- Holds and shades a small traffic-light camera on the flat, upright front of a delivery robot.
- Datum: centre of a 10 mm lead hole in that front; outward and up are positive.
- Camera: body 44 mm wide, from -12 to 10 in height and 7 deep; its 12 mm lens, on the datum's axis, reaches 13 mm from the body's back.
- View to keep free: 40 degrees upward and 60 to each side.
- Keep rain and high sun off the lens.
- Weather from -10 to 45 °C, and the odd knock.
- 100 a year.

A small hooded box, at a hundred a year, is a case for printing rather than a mould. I sinter it in PA12, which is tough enough for knocks, and paint it.

The base is 56 x 42 mm and is bonded to the front. A 2 mm back wall carries the camera and has the 10 mm hole for its lead. The pocket is 50 x 30 mm, so the camera has 3 mm at each side for glue and fingers.

The roof reaches 26 mm out, 11 beyond the lens, with its underside 12 mm above the axis. That leaves a view of about 47 degrees upward. The 3 mm cheeks allow 66 degrees sideways. Below, the cheeks slope back and the floor is only 6 to 9 mm deep, so water runs out at the front.

The model, in CadQuery:

```python
"""Camera visor."""

import cadquery as cq

visor = (
    cq.Workplane("YZ", origin=(-28, 0, 0))
    .polyline([(-21, 0), (21, 0), (16, 26), (-2, 26), (-21, 6)])
    .close()
    .extrude(56)
    .edges(cq.selectors.NearestToPointSelector((0, 16, 26)))
    .fillet(4)
    .edges(cq.selectors.NearestToPointSelector((0, -2, 26)))
    .fillet(2)
    .edges(cq.selectors.NearestToPointSelector((0, -21, 6)))
    .fillet(2)
)
visor = visor.cut(cq.Workplane("XY").box(50, 30, 28).translate((0, -3, 16)))
visor = visor.cut(cq.Workplane("XY").circle(10 / 2).extrude(2))

result = visor
```
